Small handle for the drawer of a table mill. Two fingers take hold of it and pull straight out, with about 4 N to release the latch and 10 N at the very most.

It sits on the outer face of the drawer front, a 1 mm brass plate with one 3.2 mm hole. The inside of that plate touches ground spice, so whatever comes through must be free of lead and easy to wipe round. The handle may stand out 20 mm at most, to keep the mill within its room on the table. The mill's other fittings are polished brass balls on necks, and this should belong with them. We need 1,000 a year.

Fingers pull best on something with a waist, so this is a 9.6 mm ball on a 5 mm neck, with the ball's centre 9.3 mm out from the plate. The whole handle stands out 14 mm, inside the 20 mm allowed.

An 8 mm foot, 1.6 mm thick, covers the hole and spreads the pull over the thin plate. A cove of 2 mm radius joins foot and neck, wide enough for a turning tool and a polishing mop. The stem is 3 mm across and 1.5 mm long. It comes 0.5 mm through the plate, so solder can form a fillet round it, and there is no nut inside to trap spice.

The stem touches food, so the part is turned from C260 bar and not from a leaded free-cutting brass. At 10 N the neck carries 10 / 19.6 = 0.5 MPa, so its size is set by the fingers.

The model, in OpenSCAD:

```openscad
// Pull.

$fn = 96;

WIDE_COVE_R = 2;
PULL_H = 14;
PULL_FOOT_D = 8;
PULL_FOOT_T = 1.6;
PULL_NECK_D = 5;
PULL_BALL_D = 9.6;
PULL_BALL_Z = 9.3;
PULL_STEM_D = 3;
PULL_STEM_L = 1.5;

function on_circle(centre, r, angle) = centre + r * [cos(angle), sin(angle)];

// The points of an arc, without its first.
function arc(centre, r, from, to) =
    let (n = ceil($fn * abs(to - from) / 360))
    [for (i = [1 : n]) on_circle(centre, r, from + (to - from) * i / n)];

// An outline from a flange's rim through a cove and over a ball, to the axis at height top.
function ball(outline, rim, neck_d, cove_r, ball_d, centre, top) =
    let (
        r = ball_d / 2,
        out = neck_d / 2 + cove_r,
        rise = acos(out / (r + cove_r)),
        hollow = [out, centre - out * tan(rise)],
        to_rim = rim - hollow,
        fall = 180 + atan2(to_rim[1], to_rim[0]) - acos(cove_r / norm(to_rim)),
        crown = asin((top - centre) / r)
    )
    concat(
        outline,
        [on_circle(hollow, cove_r, 180 + fall)],
        arc(hollow, cove_r, 180 + fall, 180 - rise),
        arc([0, centre], r, -rise, crown),
        [[0, top]]
    );

rim = [PULL_FOOT_D / 2, PULL_FOOT_T];
stem = PULL_STEM_D / 2;
outline = [
    [0, -PULL_STEM_L],
    [stem, -PULL_STEM_L],
    [stem, 0],
    [PULL_FOOT_D / 2, 0],
    rim
];

module pull() {
    rotate_extrude()
        polygon(ball(outline, rim, PULL_NECK_D, WIDE_COVE_R, PULL_BALL_D, PULL_BALL_Z, PULL_H));
}

pull();
```
